This is the left outer wall of a ball launcher used in sun and rain, from 14 to 420 mm above the court. Distances are left of (seen from the front) and behind the yaw axis.

- Front and rear panels: seams 98 mm out at the front foot, widening to 127 at the top; at the rear 139 at 100 mm height, 101 at 300. Their tabs have eyes 6.2 mm wide at heights 62, 250 and 372.
- Deck: M5 threads 121 out, -118 and 132 back, 30 high.
- Top rim: rests 118 out, -68 and 64 back, 408 high; screw bosses 124 out, -14 and 40 back, 364 high. Two hinge seats, 11 wide, dip 2.4 below the top edge at -14 and 56.
- Flush cover: 164 × 143, centred 13 back, 103 high, over a circuit board needing access.
- Trim strip: 172 × 15, centred 13 back, 364 high.

Rim and balls put 80 N on four rests, two of them here. 10,000 a year.

The wall has to join six neighbours and stand in sunlight, so I mould it in ASA, 2.4 mm thick. Pegs, ledges, bosses and holes all run across the body, the way the tool opens.

Six pegs, 5.9 mm across, enter the panels' eyes; pushing the shell on sideways locates both panels without screws at the seams. Two ledges carry the rim. Each takes about 20 N and has two gussets below, so the thin tab does not sag.

The cover lies in a recess with four screw bosses, and a 118 × 128 mm opening behind it reaches the board. The rim's screws sit in the floor of the strip's recess, between the strip's three peg holes, so the strip hides them. The deck's screws have sunk seats near the lower edge.

Two notches, 12 mm wide and 2.7 mm deep, clear the hinge seats. The floors of the cover's and the strip's recesses have a 1.2 mm inside radius. A band just under 11 mm wide stands 0.6 mm proud along the front edge.

The part in CadQuery (millimetres):

```python
"""Left shell, seen from the front. It is drawn on the right, at +x, and mirrored at the end; the yaw axis is x = y = 0, y runs to the rear, and z = 0 is the court."""

import math
import cadquery as cq

WALL = 2.4
CORNER = WALL / 2  # radius in the mouldings' inside corners; round the outside it is a wall more
SEAM_GAP = 0.3
PILOT, BOSS, SCREW_HOLE = 2.4, 6.4, 3.4  # for 2.9 thread-forming screws
M5_HOLE = 5.5
CREASE = (116, 0.12, 163, -185, 190, 3.3, 4.4)
SKIRT = [(-12, 0, 142, -158, 159, 3.1, 4.4), (14, 0, 149, -166, 168, 3.1, 4.4), CREASE]
TRUNK = [
    CREASE,
    (200, 0.07, 141, -163, 156, 3.3, 4.2),
    (285, 0.01, 131, -157, 138, 3.2, 4.0),  # waist
    (335, 0, 140, -165, 155, 3.2, 4.2),
    (372, 0, 149, -171, 180, 3.3, 4.5),  # shoulder
    (400, 0, 145, -166, 181, 3.5, 4.6),
    (420, 0, 131, -145, 168, 3.8, 4.7),
    (440, 0, 108, -113, 145, 3.8, 4.7),
]
CREASE_R = 3  # on the inside
HEM, TOP = 14, 420  # lower and upper edge of the shell
FRONT_SEAM = [(-20, 98), (140, 98), (200, 99), (290, 100), (340, 103), (370, 108), (390, 115), (405, 121), (420, 127), (450, 139)]  # z, x
REAR_SEAM = [(-20, 116), (40, 132), (100, 139), (160, 126), (230, 105), (300, 101), (370, 112), (450, 112)]
SEAM_PEGS_Z, SEAM_PEGS_IN = (62, 250, 372), {-1: 14, 1: 18}  # heights; under the skin in front and behind
SEAM_PEG = 6
SEAM_PEG_OUT = 7
BAND, BAND_HIGH = 11, 0.6  # along the front edge of the side shells
RIM_POSTS, RIM_TAB_Z = ((118, -68), (118, 64)), 408  # the rim stands on four ledges
RIM_SCREW_X, RIM_SCREWS_AT = 124, (-27, 27)  # under the upper strips, from their middle
COVER_Y, COVER_Z, COVER_W, COVER_H, COVER_R, COVER_FLOOR, COVER_DRAFT = 13, 103, 164, 143, 26, 137.4, 1.5
COVER_SCREWS = [(COVER_Y + u, COVER_Z + v) for u in (-67, 67) for v in (-58, 58)]
STRIP_W, STRIP_PEG = 15, 55
UPPER_STRIP = dict(y=13, z=364, length=172, floor=139)
HEM_SCREWS_Y, HEM_SCREW_Z, HEM_SCREW_FLOOR, HEM_BOSS_X = (-118, 132), 30, 131, 121
HOPPER_Y = 21
SIDE_X = 118
SADDLE_W = 9
SIDE_HINGES = (60, 35)  # from the hopper's middle to the right and the left flap's hinges
HEM_SCREWS = [(y, HEM_SCREW_Z) for y in HEM_SCREWS_Y]
RIM_SCREWS = [(UPPER_STRIP["y"] + u, UPPER_STRIP["z"]) for u in RIM_SCREWS_AT]
REACH = 50  # of the recesses, out from their floors
sin, cos, tan = (lambda a, f=f: f(math.radians(a)) for f in (math.sin, math.cos, math.tan))


def inward(x, y=0, z=0):
    """A workplane that looks from the right side to the middle; its first axis is y."""
    return cq.Workplane(cq.Plane((x, y, z), (0, 1, 0), (-1, 0, 0)))


def block(at, w, h, depth, draft=0, r=0):
    """A block with corners of radius r, drawn inward and narrowing by the draft."""
    profile = cq.Sketch().rect(w, h)
    if r:
        profile = profile.vertices().fillet(r).reset()
    return inward(*at).placeSketch(profile).extrude(depth, taper=draft)


def posts(x, points, d, height, draft):
    """Round bosses, or holes, of diameter d at x; a negative height runs inward."""
    tip = d - 2 * abs(height) * tan(draft)
    way = cq.Vector(math.copysign(1, height), 0, 0)
    made = [cq.Solid.makeCone(d / 2, tip / 2, abs(height), cq.Vector(x, y, z), way) for y, z in points]
    return cq.Workplane(obj=cq.Compound.makeCompound(made))


def well(at, w, h, r, grow=0.0, draft=2):
    """A recess that opens from its floor to the outside, with a radius round that floor; grown by a wall, it is the recess seen from behind."""
    x, y, z = at
    more = 2 * (grow + REACH * tan(draft))
    room = block((x + REACH, y, z), w + more, h + more, REACH + grow, draft, r + more / 2)
    return room.faces("<X").edges().fillet(CORNER + grow)


def round_wells(x, points, d, grow=0.0, draft=2):
    return posts(x + REACH, points, d + 2 * (grow + REACH * tan(draft)), -REACH - grow, draft)


def row_at(rows, s):
    """A row between the given ones, on the curves that a bent lath takes through them."""
    steps = [b[0] - a[0] for a, b in zip(rows, rows[1:])]
    k = max(0, min(len(steps) - 1, sum(row[0] <= s for row in rows) - 1))
    t, found = (s - rows[k][0]) / steps[k], []
    for column in list(zip(*rows))[1:]:
        rates = [(b - a) / h for a, b, h in zip(column, column[1:], steps)]
        bends = [0.0] * len(rows)
        for _ in range(12):
            for i in range(1, len(steps)):
                bends[i] = (6 * (rates[i] - rates[i - 1]) - steps[i - 1] * bends[i - 1] - steps[i] * bends[i + 1]) / (2 * (steps[i - 1] + steps[i]))
            bends[0], bends[-1] = (bends[1], bends[-2]) if len(rows) == 3 else (0, 0)
        found.append(column[k] * (1 - t) + column[k + 1] * t - steps[k] ** 2 * t * (1 - t) * (bends[k] * (2 - t) + bends[k + 1] * (1 + t)) / 6)
    return found


def skin_row(h, below):
    return row_at(SKIRT if below else TRUNK, h)


def round_the(half, front, back, n, angle):
    """A point of a full oval: n is 2 for an ellipse, and more for a squarer one."""
    k = (abs(cos(angle)) ** n + abs(sin(angle)) ** n) ** (-1 / n)
    return half * k * cos(angle), (front + back) / 2 + (back - front) / 2 * k * sin(angle)


AROUND = [90 + 9 * k for k in range(40)]


def skin_point(h, row, angle):
    fall, half, front, back, n_front, n_back = row
    x, y = round_the(half, front, back, n_back if sin(angle) > 0 else n_front, angle)
    return cq.Vector(x, y, h - fall * y)


def skin_ring(h, inset, below):
    under, row, over = [skin_row(h + up, below) for up in (-1, 0, 1)]
    ring = []
    for a in AROUND:
        along = skin_point(h, row, a + 0.5) - skin_point(h, row, a - 0.5)
        normal = along.cross(skin_point(h + 1, over, a) - skin_point(h - 1, under, a)).normalized()
        ring.append(skin_point(h, row, a) - normal * inset)
    return ring


def skin_y(x, z, way):
    """Where the skin lies at x and z, in front (way -1) or behind (way 1)."""
    y = 150 * way
    for _ in range(12):
        h = z + skin_row(z, z < CREASE[0])[0] * y
        _, half, front, back, *fullness = skin_row(h, h < CREASE[0])
        n = fullness[way > 0]
        y = (front + back) / 2 + way * (back - front) / 2 * (1 - abs(x / half) ** n) ** (1 / n)
    return y


def closed_curve(points):
    return cq.Wire.assembleEdges([cq.Edge.makeSpline(points, periodic=True, parameters=list(range(len(points) + 1)))])


def skin(inset=0.0):
    """The body as one solid, a little longer than the shell at both ends."""
    skirt = [skin_ring(h, inset, True) for h in range(-12, 117, 8)]
    trunk = [skin_ring(h, inset, False) for h in (116, 142, 168, 194, 220, 246, 272, 298, 323, 346, 369, 392, 410, 426, 440)]
    skirt[-1] = trunk[0] = [(p + q) * 0.5 for p, q in zip(skirt[-1], trunk[0])]
    skirt[0], trunk[-1] = ([cq.Vector(p.x, p.y, ring[10].z) for p in ring] for ring in (skirt[0], trunk[-1]))
    faces = [cq.Face.makeFromWires(closed_curve(ring)) for ring in (skirt[0], trunk[-1])]
    for rings in (skirt, trunk):
        loft = cq.Solid.makeLoft([closed_curve(ring) for ring in rings])
        faces += [face for face in loft.Faces() if face.geomType() != "PLANE"]
    return cq.Workplane(obj=cq.Solid.makeSolid(cq.Shell.makeShell(faces)))


def plan(z, inset, at):
    """The skin's level outline at the hem or at the top, made smaller and drawn at another height."""
    _, half, front, back, *fullness = skin_row(z, z < CREASE[0])
    return closed_curve([cq.Vector(*round_the(half - inset, front + inset, back - inset, fullness[sin(a) > 0], a), at) for a in AROUND])


def between_seams(way, grow=0.0):
    """All that lies between the two front seams (way -1) or the two rear seams (way 1)."""
    rows = REAR_SEAM if way > 0 else FRONT_SEAM
    right = [(row_at(rows, z)[0] + grow, z) for z in range(rows[0][0], rows[-1][0] + 1, 10)]
    left = [(-x, z) for x, z in reversed(right)]
    return (
        cq.Workplane("XZ")
        .spline(right)
        .lineTo(*left[0])
        .spline(left[1:], includeCurrent=True)
        .close()
        .extrude(-way * 260)
    )


def room_inside(backs):
    """The room inside the wall, less the backs of recesses and the tabs; its rounded edges give the wall's inside corners."""
    room = skin(WALL).edges(cq.selectors.NearestToPointSelector((0, 0, CREASE[0]))).fillet(CREASE_R)
    old = cq.Compound.makeCompound([edge for body in [room, *backs] for edge in body.edges().vals()])
    for back in backs:
        room = room.cut(back)
    # only the edges where the backs meet the wall
    return room.edges().filter(lambda e: cq.Vertex.makeVertex(*e.positionAt(0.5).toTuple()).distance(old) > 0.01).fillet(CORNER)


def shell_zone():
    """The room of the right shell."""
    return (
        cq.Workplane("XY", origin=(0, 0, HEM))
        .box(500, 500, TOP - HEM, centered=(False, True, False))
        .cut(between_seams(-1, SEAM_GAP / 2))
        .cut(between_seams(1, SEAM_GAP / 2))
        .union(
            # recesses and ledges reach further in than the seams
            cq.Workplane("XY", origin=(200, COVER_Y, HEM)).box(200, 190, RIM_TAB_Z + 4 - HEM, centered=(True, True, False))
        )
        .cut(cq.Solid.extrudeLinear(plan(TOP, 1.6, TOP - 5), [], cq.Vector(0, 0, 10)))
    )


def seam_seat(way, z):
    """Where a panel's tab meets the shoulder of the right shell's peg."""
    x = row_at(REAR_SEAM if way > 0 else FRONT_SEAM, z)[0] - 2.5
    return x, round(skin_y(x, z, way) - way * SEAM_PEGS_IN[way]), z


def ledge(x, y, wide=16):
    """A tab from the wall; its end is 8 further in than x."""
    grow = 2 * 40 * tan(0.6)
    return block((x + 40, y, RIM_TAB_Z - WALL / 2), wide + grow, WALL + grow, 48, 0.6, (CORNER + grow) / 2)


def cover_well(grow=0.0):
    return well((COVER_FLOOR, COVER_Y, COVER_Z), COVER_W, COVER_H, COVER_R, grow, COVER_DRAFT)


def strip_well(strip, grow=0.0):
    return well((strip["floor"], strip["y"], strip["z"]), strip["length"] + 0.4, STRIP_W + 0.4, 4.2, grow)


def hem_wells(grow=0.0):
    return round_wells(HEM_SCREW_FLOOR, HEM_SCREWS, 11, grow)


def rim_wells(grow=0.0):
    return round_wells(RIM_SCREW_X + WALL, RIM_SCREWS, 6.4, grow, 1)  # under the strip


SEAM_SEATS = [(way, seam_seat(way, z)) for way in (-1, 1) for z in SEAM_PEGS_Z]
middle = skin(WALL / 2)

# the wall, with the backs of the large recesses and the ledges
backs = [cover_well(WALL), strip_well(UPPER_STRIP, WALL)] + [ledge(x, y) for x, y in RIM_POSTS]
wall = skin().intersect(shell_zone()).cut(room_inside(backs))

front_band = (
    between_seams(-1, BAND)
    .cut(between_seams(-1, SEAM_GAP))
    .intersect(cq.Workplane("XY", origin=(50, -200, HEM + 1)).box(200, 200, TOP - HEM - 7, centered=False))
    .intersect(skin(-BAND_HIGH))
    .cut(middle)
)

# Ribs, bosses and the backs of small recesses end in the middle of the wall.
inside = hem_wells(WALL).union(rim_wells(WALL))
for way, (x, y, z) in SEAM_SEATS:
    foot = x + 1.5 - SEAM_PEG_OUT
    inside = (
        inside.union(posts(foot, [(y, z)], SEAM_PEG - 0.1, 50, -0.6))
        .union(posts(foot, [(y, z)], SEAM_PEG - 0.1, -1.5, 30))  # lead-in
        .union(block((x + 44, y + way * 10, z), 20, 2.2, 41, 0.55))
        .union(block((x + 44, y, z), 10, 2.2, 43.8, 0.55))  # shoulder
    )
for x, y in RIM_POSTS:
    for side in (-1, 1):  # gussets under the ledges
        gusset = (
            cq.Workplane("XZ", origin=(0, y + side * 6.2 + 1.5, 0))
            .polyline([(x + 5, RIM_TAB_Z - 1), (x + 38, RIM_TAB_Z - 1), (x + 38, RIM_TAB_Z - 30)])
            .close()
            .extrude(3)
        )
        inside = inside.union(gusset.intersect(block((x + 39, y + side * 6.2, RIM_TAB_Z), 2.2, 90, 36, 0.7)))
inside = inside.union(posts(COVER_FLOOR - 1, COVER_SCREWS, BOSS + 0.3, -9, 1))
inside = inside.union(posts(HEM_SCREW_FLOOR - 1, HEM_SCREWS, 10, HEM_BOSS_X - HEM_SCREW_FLOOR + 1, 1))

part = wall.union(front_band).union(inside.intersect(middle))

# recesses
part = part.cut(cover_well()).cut(strip_well(UPPER_STRIP)).cut(hem_wells()).cut(rim_wells())

# openings and holes
part = (
    part.cut(block((COVER_FLOOR + 1, COVER_Y, COVER_Z), 118, 128, 5, r=8))  # the circuit board is reached through here
    .cut(posts(COVER_FLOOR + 1, COVER_SCREWS, PILOT, -12, 0.6))
    .cut(
        inward(UPPER_STRIP["floor"] + 1, UPPER_STRIP["y"], UPPER_STRIP["z"])
        .pushPoints([(-STRIP_PEG, 0), (0, 0), (STRIP_PEG, 0)])
        .circle(5 / 2)
        .extrude(5)
    )
    .cut(posts(HEM_SCREW_FLOOR + 1, HEM_SCREWS, M5_HOLE + 0.3, -12, 0.7))
    .cut(
        inward(RIM_SCREW_X + WALL, UPPER_STRIP["y"], UPPER_STRIP["z"])
        .pushPoints([(u, 0) for u in RIM_SCREWS_AT])
        .circle(SCREW_HOLE / 2)
        .extrude(WALL)
    )
)
for way, (x, y, z) in SEAM_SEATS:
    part = part.cut(posts(x - SEAM_PEG_OUT, [(y, z)], PILOT + 0.2, 16, 0.6))
for side in (-1, 1):  # notches for the left flap's saddle seats
    part = part.cut(block((SIDE_X + 25, HOPPER_Y + side * SIDE_HINGES[1], TOP - WALL + 4.7), SADDLE_W + 3, 10, 25))

result = part.mirror("YZ")
```
